- Sits under a steel clamp plate and holds a 17 kg battery down in a moving robot.
- Plate: 60 mm wide. It reaches 70 mm from the line of its two screws, and the last 52 mm lie over the battery. The screws pull it down onto a fixed stop, which ends 16 mm from their line.
- With the plate home, 7.5 mm remain between it and a battery of nominal height. Battery cases vary in height, and the pad has to take that up.
- It must not mark or crack the plastic case.
- Bonded to the plate; indoors, near battery acid.
- Each robot has two: 2,000 a year.

The plate always stops at the same height while the battery does not, so the pad has to be the soft member. Solid rubber would pass nearly all of a tall case's excess on to the lid as force. EPDM foam gives way over several millimetres and stands up to acid.

It is 10 mm thick and is squeezed to 7.5 mm, a quarter of its height. A battery 1 mm lower still leaves it squeezed by 1.5 mm. How well the foam keeps its spring over the years is to be tested.

The outline is 52 x 44 mm, which leaves 4 mm of plate visible on both sides and at the tip for placing it by eye, and 6 mm to the stop. It is a plain rectangle with 4 mm corners, cut from sheet on a steel-rule die.

CAD program (CadQuery, mm):

```python
"""Clamp pad."""

import cadquery as cq

CLAMP_W = 60
FOAM_T = 10
CLAMP_PAD = (CLAMP_W - 8, 44)
PAD_R = 4

result = (
    cq.Workplane("XY")
    .rect(*CLAMP_PAD)
    .extrude(FOAM_T)
    .edges("|Z")
    .fillet(PAD_R)
)
```
